- Bearing for a gripper jaw that swings 28° on a fixed pin, a few times a minute.
- Datum: the middle of the jaw's thickness, on the pin's axis.
- Jaw: steel, 50 thick, bored 25.00.
- Pin: hardened and ground, 19.92. Grease comes out of a hole in it, 11 from the middle.
- The jaw hangs between two plates with inner faces 52 either side of the datum. It must stay midway between them, free to swing.
- Load: up to 15 kN across the pin, in a hard stop with a full load.
- Grinding dust; greased by hand.
- Quantity: 80 a year.

Slow swinging under high load suits greased bronze. The bush is turned from phosphor bronze bar and reamed.

A bush as long as the jaw is thick would need loose rings to centre the jaw. This one is 103 long and stands out 26.5 on each side, so its ends do that. Between plates 104 apart it keeps 1 mm of end play. The extra length hardly lowers the pressure, as the jaw backs only the middle 50 of the bush: 15 kN / (20 × 50) = 15 MPa. Greased phosphor bronze bears that on a hardened pin at so slow a swing.

The outside is 25.06, a press fit of 0.06 in the jaw. Pressing closes the bore, by no more than that 0.06. So the bore is reamed to 20.03, and at least 0.05 of play is left on the 19.92 pin. Chamfers of 0.8 on the outside of both ends start the bush into the jaw.

CAD program (OpenSCAD, mm):

```openscad
// Pivot bush. Stands out of the jaw on both sides, and so centres it in the head.
// The bore is reamed oversize, as it closes when the bush is pressed in.

$fn = 96;

LEAD_IN = 0.8;
HEAD_GAP = 104;
PIN_D = 20;
BUSH_D = 25;
BUSH_PRESS = 0.06;
BUSH_BORE = PIN_D + 0.03;
PIVOT_BUSH_L = HEAD_GAP - 1;

module bush() {
    r = (BUSH_D + BUSH_PRESS) / 2;
    bore_r = BUSH_BORE / 2;
    h = PIVOT_BUSH_L / 2;

    rotate_extrude()
        polygon([
            [bore_r, -h],
            [r - LEAD_IN, -h],
            [r, -h + LEAD_IN],
            [r, h - LEAD_IN],
            [r - LEAD_IN, h],
            [bore_r, h]
        ]);
}

bush();
```
